Design the large gear that drives a model helicopter's mast.

Datum: mast axis, and the underside of the hub flange that the gear is screwed up against.

- Pinion: steel, 11 teeth, module 1, 20°, profile shift +0.35. Its axis is 48.5 mm from the mast's; its teeth run from -9.5 to +3 mm. The reduction is 7.8 to 1.
- Hub: flange 28 mm across, 3.5 mm thick, with four M3 threads on a 10.5 mm radius. A spigot 11 mm across reaches 2.5 mm down. The screws are 6 mm long and come from below.
- Torque at the mast up to 5 N m, at 1,660 rpm.
- Open to dust, grass and castor oil; no lubrication to rely on.
- Yearly need: 1,000.

Centre distance and ratio give 86 teeth, with a shift of -0.35 to match the pinion. The tooth force is 5 / 0.043 = 116 N. An 8 mm face brings that to 14.5 N per millimetre, which acetal can carry while running dry on steel. Tooth life is to be tested. In a sharp corner at the root, acetal cracks under repeated load, so the roots have a radius of 0.3 mm. It ends 0.23 mm above the root circle, and the pinion's tips stay 0.25 mm above it. A mould makes all the teeth at once, which pays at 1,000 a year.

Moulded teeth need even walls. Rim and web are both 2.5 mm thick, and eight tapered ribs under the web keep it from wobbling.

The middle of the web is dished 2.5 mm below the top face. The hub flange sinks into it, and the screw heads below stay within the gear's 8 mm. The 2.5 mm web and the 3.5 mm flange use the screws' full 6 mm.

An 11.1 mm hole centres on the spigot. Every recess opens straight up or down, so a two-part tool is enough.

The model, in FreeCAD:

```python
"""Main gear. A dished web, with ribs below it. Its underside is at z = 0; the datum, under the hub flange, is at z = 5.5."""

from math import acos, cos, degrees, radians, sin, tan

import FreeCAD as App
import Part
from FreeCAD import Vector

M3 = 3
CLEAR = {M3: 3.4}  # medium clearance, ISO 273
SLACK = 0.1  # play of the centre hole on the spigot, and taper on each side of a rib
EDGE = 0.4
MODULE, PRESSURE, SHIFT, BACKLASH = 1, 20, 0.35, 0.1
ROOT_R = 0.3  # rounds the foot of each tooth, and stays clear of the pinion's tips
GEAR_TEETH = 86
GEAR_W = 8
GEAR_WEB = 2.5
GEAR_DISH, GEAR_DISH_D, GEAR_SLOPE = 3, 42, 3
GEAR_RIBS, GEAR_RIB_T = 8, 1.5
GEAR_PILOT = 11
GEAR_SCREWS, GEAR_SCREW_R = 4, 10.5
ORIGIN = Vector(0, 0, 0)
Z = Vector(0, 0, 1)


def ahead(point, length, angle):
    return point + Vector(length * cos(radians(angle)), length * sin(radians(angle)), 0)


def arc(start, middle, end):
    return Part.Arc(start, middle, end).toShape()


def tooth_angle(teeth, shift, r, backlash=BACKLASH):
    """Half the angle that an involute tooth takes at radius r, in degrees."""
    pressure, base = radians(PRESSURE), MODULE * teeth / 2 * cos(radians(PRESSURE))
    there = acos(min(base / r, 1))
    return 90 / teeth + degrees((2 * shift * tan(pressure) - backlash / MODULE) / teeth + tan(pressure) - pressure - tan(there) + there)


def spur(teeth, shift):
    """The outline of a spur gear, with a tooth on the x axis and rounded roots. Its root circle must lie outside its base circle."""
    root, tip = MODULE * (teeth / 2 + shift - 1.25), MODULE * (teeth / 2 + shift + 1)
    base, centre = MODULE * teeth / 2 * cos(radians(PRESSURE)), root + ROOT_R
    lean = degrees(acos(base / centre))
    foot = (base**2 + (centre * sin(radians(lean)) - ROOT_R) ** 2) ** 0.5  # where the rounding meets the flank
    turn = tooth_angle(teeth, shift, centre) + degrees(ROOT_R / base)  # from the middle of a tooth to the centre of its rounding

    def rounding(at, sign):
        angles = (90 + lean, 135 + lean / 2, 180)[::sign]
        return arc(*[ahead(ahead(ORIGIN, centre, at), ROOT_R, at - sign * a) for a in angles])

    def place(k, r, sign):
        return ahead(ORIGIN, r, k * 360 / teeth + sign * tooth_angle(teeth, shift, r))

    radii, edges = (foot, (foot + tip) / 2, tip), []
    for k in range(teeth):
        edges += [
            arc(*[place(k, r, -1) for r in radii]),
            arc(place(k, tip, -1), place(k, tip, 0), place(k, tip, 1)),
            arc(*[place(k, r, 1) for r in radii[::-1]]),
        ]
        a, b = k * 360 / teeth + turn, (k + 1) * 360 / teeth - turn
        edges += [
            rounding(a, 1),
            arc(ahead(ORIGIN, root, a), ahead(ORIGIN, root, (a + b) / 2), ahead(ORIGIN, root, b)),
            rounding(b, -1),
        ]
    return Part.Face(Part.Wire(edges))


GEAR_RIM = MODULE * (GEAR_TEETH - 2 * SHIFT - 2.5) - 2 * GEAR_WEB  # the inside of the toothed rim
GEAR_HOLES = [ahead(ORIGIN, GEAR_SCREW_R, (k + 0.5) * 360 / GEAR_SCREWS) for k in range(GEAR_SCREWS)]

under, rib = GEAR_W - GEAR_WEB, GEAR_RIB_T / 2
gear = spur(GEAR_TEETH, -SHIFT).extrude(Vector(0, 0, GEAR_W))

# the hollow below the web, around the underside of the dish
dish_r = GEAR_DISH_D / 2 + GEAR_WEB
hollow = Part.makeCone(GEAR_RIM / 2, (GEAR_RIM - EDGE) / 2, under)
hollow = hollow.cut(Part.makeCone(dish_r - GEAR_SLOPE / 2, dish_r, under - GEAR_DISH, Vector(0, 0, GEAR_DISH)))
gear = gear.cut(hollow)

# the dish in the top
floor = GEAR_DISH + GEAR_WEB
gear = gear.cut(Part.makeCone((GEAR_DISH_D - GEAR_SLOPE) / 2, GEAR_DISH_D / 2, GEAR_W - floor, Vector(0, 0, floor)))

start, end = GEAR_DISH_D / 2, (GEAR_RIM + GEAR_WEB) / 2
corners = [(SLACK - rib, 1), (rib - SLACK, 1), (rib, under), (-rib, under)]
section = Part.Face(Part.makePolygon([Vector(start, y, z) for y, z in corners + corners[:1]]))
bar = section.extrude(Vector(end - start, 0, 0))
ribs = [bar.rotated(ORIGIN, Z, k * 360 / GEAR_RIBS) for k in range(GEAR_RIBS)]
gear = gear.fuse(ribs).removeSplitter()

gear = gear.cut(Part.makeCylinder((GEAR_PILOT + SLACK) / 2, GEAR_W))
for at in GEAR_HOLES:
    gear = gear.cut(Part.makeCylinder(CLEAR[M3] / 2, GEAR_W, at))

result = gear
Part.show(result)
```
